In a robot's wrist, a gearbox stands upright and drives a spindle below it through a rigid keyed shaft. This part carries the gearbox. Zero is the gearbox's seat on the tool axis; x forward, y sideways, in mm.

- Gearbox: Ø60 spigot, 3 long, and four M6 threads on a Ø70 circle at 45°. Its shaft points down.
- Spindle housing: its neck is Ø96 outside and Ø84 inside, and its rim lies 15 below zero. Gearbox and spindle must share one axis.
- Two side plates stand 136 apart, with M5 screws at x -82, -37, 8 and 53, 6 below zero, reaching 10 in.
- A front cover at x 89.5 has two M4 screws at y ±45, at the same height.
- A vacuum unit sits at x -75 with M4 at y ±42. Its 8 mm hose passes down at y 15.
- Torque: 175 Nm at peak. 100 a year.

A rigid keyed shaft forgives no offset, so I centre this part on the spindle's housing and leave the side plates to steady it. It is a 12 mm plate of 6061-T6, 189.5 × 136, with a Ø108 boss that reaches 8 mm below it.

The boss has a Ø96 recess, 5 deep, that sits over the housing's neck. A Ø60 bore above it takes the gearbox's spigot. Both are bored from below in one holding, so they share an axis. Four Ø6.6 holes bring the gearbox's screws up from inside the neck.

The side edges have four M5 threads each, 11 deep, and the front edge two M4. There are no dowels in the sides, which would fight the neck; those screws are tightened last. Two M4 holes and a Ø14 hole serve the vacuum unit and its hose.

The model, in OpenSCAD:

```openscad
// Wrist shelf.
// Sits on the swivel housing's neck, not on dowels in the sides, so that gearbox and spindle share one pilot. Its side screws are tightened last.
// Here z = 0 is the plate's underside; the gearbox's seat, the brief's zero, is at z = 12.

$fn = 96;

TOOL_X = 260;
LEAD = 0.5;  // lead-in chamfer of seats and spigots
PITCH = [[4, 0.7], [5, 0.8]];
CLEAR_M6 = 6.6;
SIDE_IN = 68;
WRIST_FRONT = 352;
SHELF_T = 12;
SHELF_X = 160;
COVER_T = 1.5;
SIDE_SCREWS_X = [178, 223, 268, 313];
COVER_SCREW_Z = 45;
GEARBOX_PCD = 70;
SWIVEL_PILOT = 96;
SWIVEL_D = 108;
SWIVEL_RIM = -9;
SHELF_PILOT_L = 5;
EJECTOR_X = 185;

PLATE_END = WRIST_FRONT - 1 - COVER_T;
rim = SWIVEL_RIM + SHELF_T / 2;
eps = 0.01;

module drill(d, z0, z1)
    translate([0, 0, z0 - eps])
        cylinder(d = d, h = z1 - z0 + 2 * eps);

// A bore from z0 to z1, with a lead-in at its mouth.
module seat(d, z0, z1) {
    way = sign(z1 - z0);
    rotate_extrude($fn = 240)
        polygon([
            [0, z0 - way * eps],
            [d / 2 + LEAD, z0 - way * eps],
            [d / 2 + LEAD, z0],
            [d / 2, z0 + way * LEAD],
            [d / 2, z1],
            [0, z1]
        ]);
}

// A blind thread, down from z = 0; its core hole goes three pitches on.
module tap(m, depth) {
    pitch = lookup(m, PITCH);
    core = m - pitch;
    end = depth + 3 * pitch;
    rotate_extrude()
        polygon([
            [0, eps],
            [m / 2, eps],
            [m / 2, -depth],
            [core / 2, -depth],
            [core / 2, -end],
            [0, -end - 0.3 * core]
        ]);
}

// A plate between the wrist's sides, about the tool axis, tapped in three edges.
module cross_plate(start)
    difference() {
        translate([start - TOOL_X, -SIDE_IN, 0])
            cube([PLATE_END - start, 2 * SIDE_IN, SHELF_T]);
        for (s = [-1, 1]) {
            for (x = SIDE_SCREWS_X)
                translate([x - TOOL_X, s * SIDE_IN, SHELF_T / 2])
                    rotate([-s * 90, 0, 0])
                        tap(5, 11);
            translate([PLATE_END - TOOL_X, s * COVER_SCREW_Z, SHELF_T / 2])
                rotate([0, 90, 0])
                    tap(4, 10);
        }
    }

module wrist_shelf()
    difference() {
        union() {
            cross_plate(SHELF_X);
            translate([0, 0, rim - SHELF_PILOT_L])
                cylinder(d = SWIVEL_D, h = SHELF_PILOT_L - rim + 1, $fn = 240);
        }
        seat(SWIVEL_PILOT, rim - SHELF_PILOT_L, rim);
        seat(60, SHELF_T, rim - eps);
        for (angle = [45 : 90 : 315])
            rotate([0, 0, angle])
                translate([GEARBOX_PCD / 2, 0, 0])
                    drill(CLEAR_M6, rim, SHELF_T);
        for (s = [-1, 1])
            translate([EJECTOR_X - TOOL_X, s * 42, 0])
                drill(4, 0, SHELF_T);
        translate([EJECTOR_X - TOOL_X, 15, 0])
            drill(14, 0, SHELF_T);  // vacuum hose
    }

wrist_shelf();
```
